We need the long member of a left exoskeleton arm, running down outside the wearer's upper arm from shoulder to elbow.

Distances are down from the shoulder axis. The top, with its 1.2 mm plug flange, ends 29 mm above the axis; the bottom plug ends 274 mm below. The plugs fit a 36 x 14 mm bore. A 6061 spur, 38 x 16 x 1 mm, joins the rear edge permanently, centred on the axis.

On the inboard face, a sheet strap is held by 4 mm blind rivets 16 mm above and below the axis. On the outboard face, the elbow plate has M4 screws at 228 and 260 mm. Their crush sleeves, 6.44 mm outside, enter from inboard. Push-in cable ties for 4.8 mm holes sit on the rear edge at 76 and 226 mm.

A blocked elbow bends the member fore and aft by 10 N m. Ten a year.

A flat tube of 38 x 16 x 1 mm suits the plugs and the spur. With its long side fore and aft, it is deepest in the direction of the elbow's moment. Its section modulus there is about 990 mm³, so 10 N m gives 10 MPa, and roughly 12 MPa at a tie hole. I use 6061 for the weld to the spur.

It is sawn square to 300.6 mm, which leaves 1.2 mm at each end for the plugs.

The M4 holes lie on the centre line, where fore-and-aft bending is least. They are 6.5 mm in the inboard wall to admit the sleeves, and 4.5 mm in the outboard wall so that the sleeves stop there and the walls are not crushed.

The two 4.1 mm rivet holes go through the inboard wall only. The 4.8 mm tie holes are in the rear wall only, which makes this piece left-handed.

CAD program (FreeCAD, mm):

```python
"""Left arm tube. x runs down from its sawn top end, which lies 27.8 mm above the shoulder axis.
The face on y = 0, called outer below, is the inboard one as worn, and z points to the rear."""

import FreeCAD as App
import Part
from FreeCAD import Vector

LEFT = 1  # the wearer's side; on an arm tube, the sign of z at its rear wall
M4_HOLE = 4.5
RIVET_HOLE = 4.1
TIE_HOLE = 4.8
TUBE_W, TUBE_H = 38, 16
TUBE_WALL = 1
SLEEVE_SEAT = 6.5
PLUG_T = 1.2
ARM_BRACKET_W, ARM_RIVET_PITCH = 58, 32
ARM_L = 303
ARM_TOP = ARM_BRACKET_W / 2
ELBOW_DOWN = 353
ARM_TIES_DOWN = (76, 226)  # the harness lies on the tube's rear face
ELBOW_SCREW_UP = 93, 125


def tube(length, outer=(), inner=(), narrow=()):
    """Along x, its outer broad face on y = 0 and of this length.
    Holes are (x, z, d) through the outer broad wall or the inner one, or in the narrow wall at z."""
    body = Part.makeBox(length, TUBE_H, TUBE_W, Vector(0, -TUBE_H, -TUBE_W / 2))
    bore = Part.makeBox(
        length + 2 * TUBE_H, TUBE_H - 2 * TUBE_WALL, TUBE_W - 2 * TUBE_WALL,
        Vector(-TUBE_H, -TUBE_H + TUBE_WALL, -TUBE_W / 2 + TUBE_WALL),
    )
    cutters = []
    for holes, y in ((outer, 0), (inner, -TUBE_H)):
        for x, z, d in holes:
            cutters.append(Part.makeCylinder(d / 2, TUBE_H / 2, Vector(x, y - TUBE_H / 4, z), Vector(0, 1, 0)))
    for x, z, d in narrow:
        cutters.append(Part.makeCylinder(d / 2, 4 * TUBE_WALL, Vector(x, -TUBE_H / 2, z - 2 * TUBE_WALL)))
    return body.cut(bore).cut(cutters)


def sized(spots, d):
    return [(x, z, d) for x, z in spots]


pivot = ARM_TOP - PLUG_T
screws = [(pivot + ELBOW_DOWN - up, 0) for up in ELBOW_SCREW_UP]
ARM_RIVETS = [k * ARM_RIVET_PITCH / 2 for k in (-1, 1)]

result = tube(
    length=ARM_L - 2 * PLUG_T,
    outer=sized(screws, SLEEVE_SEAT) + [(pivot + x, 0, RIVET_HOLE) for x in ARM_RIVETS],
    inner=sized(screws, M4_HOLE),
    narrow=[(pivot + down, LEFT * TUBE_W / 2, TIE_HOLE) for down in ARM_TIES_DOWN],
)
Part.show(result)
```
